- Carries the electrical ratings, serial number and safety text of a mains-powered laboratory machine. The text needs a field of 80 x 35 mm.
- Sits on the outside of the machine's flat, upright rear panel, which is 3 mm aluminium.
- Free field on the panel, from the plate's centre: a label begins 57.5 mm to one side and a screw's washer 62 mm to the other; the panel ends 30 mm above; a buzzer's ring begins 35.5 mm below.
- The panel is wiped with 70% ethanol, which creeps under edges. The plate must stay on for the machine's life.
- No load beyond wiping.
- 80 a year.

The plate has to stay flat, readable and attached under repeated ethanol. I use 0.8 mm 5052 aluminium, laser-cut and dark anodised, because the anodised skin is not touched by ethanol. Adhesive alone could let go at the edges, so four M3 screws hold it.

The outline is 101.6 x 50.8 mm with 1.5 mm corners. That leaves 6.7 mm to the label and 4.6 mm to the panel's top edge. The 3.2 mm holes are 95 x 44.4 mm apart, as far out as 6 mm screw heads allow: the heads end 0.2 mm inside the plate's edge. Between the heads 89 mm of width stays free, so the 80 x 35 mm text field fits.

The part in build123d (millimetres):

```python
"""Rating plate."""

from build123d import *

UP = (0, 0, 1)
DOWN = (0, 0, -1)
FRONT = (0, 1, 0)
RIGHT = (1, 0, 0)
LEFT = (-1, 0, 0)
BELOW = (Align.CENTER, Align.CENTER, Align.MAX)
CUT = Mode.SUBTRACT


def grid(us, vs):
    return [(u, v) for u in us for v in vs]


def pair(half, middle=0):
    return middle - half, middle + half


RATING = (101.6, 50.8, 0.8)
RATING_HOLES = grid(pair(47.5), pair(22.2))


def at(point, way=UP, x=None):
    """A place whose z points along way."""
    return Plane(point, x_dir=x or (FRONT if way in (LEFT, RIGHT) else RIGHT), z_dir=way).location


def on_z(z, points, about=(0, 0)):
    return [(x + about[0], y + about[1], z) for x, y in points]


def drill(points, way, d, depth, sink=0):
    """Holes into a face that looks along way."""
    with Locations(*[at(p, way) for p in points]):
        Cylinder(d / 2, depth, align=BELOW, mode=CUT)
        if sink:
            Cone(d / 2, sink / 2, (sink - d) / 2, align=BELOW, mode=CUT)


with BuildPart() as plate:
    with BuildSketch():
        RectangleRounded(*RATING[:2], 1.5)
    extrude(amount=RATING[2])
    drill(on_z(0, RATING_HOLES), DOWN, 3.2, RATING[2])

result = plate.part
```
